- Hides the coupling between a robot's flange and a patient couch. 20 a year; knocked by trolleys and wiped clean.
- Datum: flange's top face and axis, z up, y toward the couch's head. The flange is 240 mm across; cover its top 20 mm.
- Six spacers, 16 mm across and 10 mm high, stand on a 220 mm circle, the first on the x axis, and carry a 6 mm tray.
- The tray is round in front, at 126 mm radius, with sides at x = ±126. On the right it widens to x = 179 behind y = -153.
- The couch's underside is at z = 117, and lifts straight off.
- A box closes the back from y = -230.5, between x = ±185.
- A magnetic switch on the tray has its face at x = -129.5, y from -178 to -142, z from 16 to 42. The trolley's magnet must come within 10 mm.

The outline is lopsided, with an inner ledge and a skirt. At 20 a year a mould wouldn't pay, so it is printed in PA12 powder as one piece and painted.

The ledge is 9.5 mm thick, against the spacers' 10 mm. Half-round notches in its inner edge, 16.6 mm across, fit round them. Three M5 × 16 screws with washers and thread lock hold it up to the tray from below.

Above the ledge, a 5 mm wall follows the tray with 1 mm of gap and is meant to take the knocks. It ends at z = 114, 3 mm under the couch, so the couch lifts off freely. The back is open toward the box.

Below, a 3 mm skirt reaches 23 mm down the flange and turns in to a 2 mm gap. In front of the switch, up to z = 44, the wall is thinned to 2 mm, which puts the switch's face 2.5 mm from the outside.

A ledge that is only round doesn't reach the wall behind y = -36, so on the left the wall would hang free for 194 mm. Thinned up to its top edge, it would be only 2 mm thick at the switch over 99 mm of height. That section has 99 × 2² / 6 = 66 mm³, and at PA12's 45 MPa it breaks under some 33 N at the back edge, 89 mm away. So the ledge runs straight back under the tray, 22 mm wide, to y = -230 on the left and y = -140 on the right, and the thinning stops just above the switch.

The weakest place left is the top of the left back edge. If only the 51 mm of full wall behind the thinning bear a push there, they have 51 × 5² / 6 = 213 mm³ and break at 213 × 45 / 99 = 97 N, three times as much. The box stands 53 mm further out and keeps a trolley's flat side off this edge, but a corner that is pushed in harder can still break it. On the right the last 90 mm hang free at full thickness: 104 × 5² / 6 = 433 mm³, and 433 × 45 / 90 = 217 N.

The tray's designer is asked for three M5 threads through the tray, at x, y = -116, -100; -116, -210 and 116, -120. The switch must go on after the tray is in: it is set down beside the wall, slid 2.5 mm outward into the thinning and screwed on. It comes off before the tray is lifted out.

Print and paint can also make the ledge 0.5 mm thicker. At 10 mm the tray would then stand on plastic instead of the spacers, so the ledge's underside is drawn 0.5 mm clear of the flange; the screws draw it up to the tray.

The part in build123d (millimetres):

```python
"""Changer shroud. A skirt round the flange and a wall round the tray, open to the box; its ledge lies between the two, round the tray's spacers, and is screwed to the tray from below.
The flange's top face is at z = 328 here."""

import math
from collections import namedtuple
from build123d import *

FIT = 0.02
Thread = namedtuple("Thread", "pitch clear head counterbore key")
METRIC = {3: Thread(0.5, 3.4, 5.5, 6.5, 2.5), 4: Thread(0.7, 4.5, 7, 8, 3), 5: Thread(0.8, 5.5, 8.5, 10, 4), 6: Thread(1, 6.6, 10, 11, 5),
          8: Thread(1.25, 9, 13, 15, 6), 10: Thread(1.5, 11, 16, 18, 8), 12: Thread(1.75, 13.5, 18, 20, 10), 16: Thread(2, 17.5, 24, 26, 14),
          20: Thread(2.5, 22, 30, 33, 17)}
SUNK_HEAD, DRILL_POINT, RUN_OUT = 2.24, 140, 2      # ISO 10642 head in diameters; drilled pitches under a thread
Holes = namedtuple("Holes", "plane points kind size depth sink sink_d fine", defaults=(0, 0, 0))
DOWEL = {10: (20, 12), 6: (16, 10)}     # ISO 2338: length, and how deep it is pressed in


def ring(radius, count, start=0, pitch=None):
    turns = [math.radians(start + k * (pitch or 360 / count)) for k in range(count)]
    return [(radius * math.cos(a), radius * math.sin(a)) for a in turns]


def up(z):
    return Plane.XY.offset(z)


def down(z):
    return Plane((0, 0, z), (1, 0, 0), (0, 0, -1))


def reamed(plane, radius=0, turn=0, d=10, through=0):
    """The hole for a dowel, or for the gauge pin that sets an axis's zero; through is the wall that it passes."""
    return Holes(plane, ring(radius, 1, turn), "ream", d, through + 1 if through else DOWEL[d][1])


def slotted(plane, radius, turn, d=10):
    """The slot by which a dowel clocks a bought unit on its pilot."""
    return Holes(plane, ring(radius, 1, turn), "slot", d, DOWEL[d][0] - DOWEL[d][1] + 1)


Motor = namedtuple("Motor", "square circle screw flange pilot shaft reach key stator brake encoder socket grams watts torque holding")
MOTOR_400 = Motor(60, 70, 5, 6, 50, 14, 28, 5, 66, 30, 22, 10, 1800, 400, 1.27, 1.5)
MOTOR_600 = Motor(60, 70, 5, 6, 50, 14, 28, 5, 100, 36, 24, 10, 2400, 600, 1.91, 3)
MOTOR_750 = Motor(80, 90, 6, 8, 70, 19, 35, 6, 105, 46, 28, 16, 3400, 750, 2.39, 4.5)
MOTOR_1000 = Motor(80, 90, 6, 8, 70, 19, 35, 6, 125, 42, 28, 16, 3900, 1000, 3.18, 3.8)
MOTOR_2000 = Motor(100, 115, 6, 8, 95, 24, 45, 8, 118, 38, 24, 16, 6500, 2000, 6.36, 12)
Gearhead = namedtuple("Gearhead", "d circle screw pilot shaft reach key length arm ratio motor grams hollow", defaults=(False,))
GEARHEAD = {"A1": Gearhead(80, 70, 6, 60, 20, 40, 6, 48, 95, 4, MOTOR_1000, 4400), "A2": Gearhead(80, 70, 6, 60, 20, 40, 6, 93, 0, 4, MOTOR_1000, 2100),
            "A3": Gearhead(115, 100, 8, 80, 25, 50, 8, 120, 0, 10, MOTOR_2000, 6000), "A4": Gearhead(80, 70, 6, 60, 20, 40, 6, 111, 0, 20, MOTOR_750, 2600),
            "A5": Gearhead(60, 68, 5, 40, 14, 35, 5, 42, 80, 15, MOTOR_600, 1900, True), "A6": Gearhead(60, 52, 5, 40, 14, 35, 5, 42, 80, 15, MOTOR_400, 1900)}
Reducer = namedtuple("Reducer", "carrier_r inner_r flange_r flange body_r length pilot_r bolts taps rear plate gearhead ratio grams case_slot carrier_slot through", defaults=(False,))
NOSE = 10
YAW_REDUCER = Reducer(80, 73, 110, 38, 90, 80, 35, Holes(up(-NOSE), ring(100, 16, 11.25), "clear", 8, 38, 9), Holes(up(0), ring(62, 12), "tap", 12, 22),
                      Holes(down(-80), ring(81, 6), "tap", 6, 12), 12, GEARHEAD["A6"], 161, 14000, slotted(down(-NOSE - 38), 100, 0, 6), slotted(up(0), 62, 15, 6))
YAW_FACE = 306
FLANGE_R = 120
FLANGE_TOP = 22
SENSOR = 45
CHANGER = (37, 35)
ISO_CIRCLE_R = 80
DOWEL_TURN = 15
FLANGE_HOLES = [Holes(up(FLANGE_TOP), YAW_REDUCER.taps.points, "clear", 12, FLANGE_TOP, 13), Holes(up(FLANGE_TOP), ring(ISO_CIRCLE_R, 6, 45), "tap", 10, 16),
                reamed(up(FLANGE_TOP), ISO_CIRCLE_R, DOWEL_TURN), Holes(up(FLANGE_TOP), ring(110, 6), "tap", 6, 12)]
COUCH_Z = YAW_FACE + FLANGE_TOP + SENSOR + sum(CHANGER)
SHROUD_R = 132
SHROUD_BACK = -230
SHROUD_Z = 305
BOX_HALF = 185
BOX_Z = 338
PRINT_WALL = 3
RAIL_STAND = 10
SPACER_OUT = [(8, 0), (8, RAIL_STAND)]
TRAY = 6
COUCH_GAP = 3
EAR_Y = -147
SHROUD_WALL = 5
TRAY_TOP, FLANGE_Z = up(BOX_Z + TRAY), YAW_FACE + FLANGE_TOP
Block = namedtuple("Block", "at size holes")        # a bought unit with a foot at each end
VALVE, DOCK_SWITCH = (Block(at, size, Holes(up(4), [(0, s * (size[1] / 2 + 5)) for s in (1, -1)], "clear", 4, 4)) for at, size in (((-55, -185), (70, 44, 40)), ((-117, -160), (25, 36, 26))))
TRAY_SCREWS = Holes(TRAY_TOP, FLANGE_HOLES[3].points, "clear", 6, TRAY)
LEDGE_WIDE, LEDGE_Z = 22, FLANGE_Z + 0.5        # print and paint may thicken the ledge by 0.5 before it lifts the tray off its spacers
LEDGE_FROM, LEDGE_TO = -20, {-1: SHROUD_BACK, 1: -140}      # its straight runs on the left and right, clear of where the wall's curves begin
LEDGE_SCREWS = Holes(up(BOX_Z), [(-116, -100), (-116, -210), (116, -120)], "clear", 5, BOX_Z - LEDGE_Z)     # from below into the tray, clear of the dock switch


def lathe_section(points, axis=Axis.Z):
    """A closed (radius, height) outline, ready to revolve about Z or X; a third number rounds that corner."""
    corners = [Vector(p[:2] if axis == Axis.Z else p[1::-1]) for p in points]
    with BuildSketch(Plane.XZ) as section:
        with BuildLine():
            Polyline(*corners, close=True)
        make_face()
        for corner, (_, _, *radius) in zip(corners, points):
            if radius:
                fillet(section.vertices().sort_by_distance(corner)[0], *radius)
    return section.sketch


def turned(outside, inside=None):
    """The section between two profiles that both run upward."""
    return lathe_section(outside + (inside or [(0, outside[0][1]), (0, outside[-1][1])])[::-1])


def thread_pitch(holes):
    return holes.fine or METRIC[holes.size].pitch


def drill_size(holes):
    if holes.kind in ("tap", "nut"):
        return round(round((holes.size - thread_pitch(holes)) * 20) / 20, 2)
    return METRIC[holes.size].clear if holes.kind in ("clear", "sunk") else holes.size


def drill_depth(holes):
    """How deep the full diameter of a blind hole goes."""
    return holes.depth + (RUN_OUT * thread_pitch(holes) if holes.kind == "tap" else 0.5)


def hole_outline(holes):
    r, point = drill_size(holes) / 2, math.tan(math.radians(90 - DRILL_POINT / 2))
    if holes.kind == "tap":
        wall = [(holes.size / 2, 0), (holes.size / 2, holes.depth), (r, holes.depth), (r, drill_depth(holes)), (0, drill_depth(holes) + r * point)]
    elif holes.kind == "ream":
        wall = [(r, 0), (r, holes.depth), (r - 0.1, holes.depth), (r - 0.1, drill_depth(holes)), (0, drill_depth(holes) + (r - 0.1) * point)]
    else:
        r = holes.size / 2 if holes.kind == "nut" else r
        wall = [(r, 0)]
        if holes.kind == "sunk":
            wall = [(SUNK_HEAD * holes.size / 2, 0), (r, SUNK_HEAD * holes.size / 2 - r)]
        elif holes.sink:
            wide = (holes.sink_d or METRIC[holes.size].counterbore) / 2
            wall = [(wide, 0), (wide, holes.sink), (r, holes.sink)]
        wall += [(r, holes.depth + 0.02), (0, holes.depth + 0.02)]
    return [(0, 0.02), (wall[0][0], 0.02)] + [(x, -z) for x, z in wall]


def slot_outlines(holes):
    with BuildSketch(holes.plane) as slots:
        with Locations([Pos(x, y) * Rot(0, 0, math.degrees(math.atan2(y, x))) for x, y in holes.points]):
            SlotOverall(holes.size + 2, holes.size + 2 * FIT)
    return slots.sketch


def drill(*patterns):
    """Cuts hole patterns into the piece that is being built."""
    for holes in patterns:
        if holes.kind == "slot":
            extrude(slot_outlines(holes), -holes.depth, mode=Mode.SUBTRACT)
            continue
        tool = Solid.revolve(lathe_section(hole_outline(holes)).face(), 360, Axis.Z)
        add([tool.moved(holes.plane.location * Pos(*p)) for p in holes.points], mode=Mode.SUBTRACT)


HOOD_TOP = COUCH_Z - COUCH_GAP


def shroud_outline(z, inset=0, back=SHROUD_BACK):
    """Round in front, and widened on the right as the tray is."""
    with BuildSketch(up(z)) as outline:
        Circle(SHROUD_R - inset)
        with Locations((0, back)):
            Rectangle(2 * (SHROUD_R - inset), -back, align=(Align.CENTER, Align.MIN))
            Rectangle(BOX_HALF - inset, EAR_Y - inset - back, align=(Align.MIN, Align.MIN))
        fillet([v for v in outline.vertices() if abs(v.Y - EAR_Y + inset) < 1], 6)
    return outline.sketch


with BuildPart() as shroud:
    extrude(shroud_outline(BOX_Z), HOOD_TOP - BOX_Z)
    extrude(shroud_outline(BOX_Z, SHROUD_WALL), HOOD_TOP - BOX_Z, mode=Mode.SUBTRACT)
    revolve(turned([(SHROUD_R - 2, SHROUD_Z), (SHROUD_R, SHROUD_Z + 2), (SHROUD_R, BOX_Z)],
                   [(FLANGE_R + 2, SHROUD_Z), (FLANGE_R + 2, SHROUD_Z + PRINT_WALL), (SHROUD_R - PRINT_WALL, SHROUD_Z + PRINT_WALL), (SHROUD_R - PRINT_WALL, LEDGE_Z), (110, LEDGE_Z), (110, BOX_Z)]))
    for s, end in LEDGE_TO.items():     # the ledge runs straight back under the wall
        with Locations((s * SHROUD_R, LEDGE_FROM, LEDGE_Z)):
            Box(LEDGE_WIDE, LEDGE_FROM - end, BOX_Z - LEDGE_Z, align=(Align.MAX if s > 0 else Align.MIN, Align.MAX, Align.MIN))
    with Locations((*DOCK_SWITCH.at, BOX_Z + TRAY - 1)):        # the wall is thin in front of the dock switch
        Box(DOCK_SWITCH.size[0] + 1, DOCK_SWITCH.size[1] + 2, DOCK_SWITCH.size[2] + 3, align=(Align.CENTER, Align.CENTER, Align.MIN), mode=Mode.SUBTRACT)
    drill(Holes(up(BOX_Z), TRAY_SCREWS.points, "plain", 2 * (SPACER_OUT[0][0] + 0.3), RAIL_STAND), LEDGE_SCREWS)

result = shroud.part
```
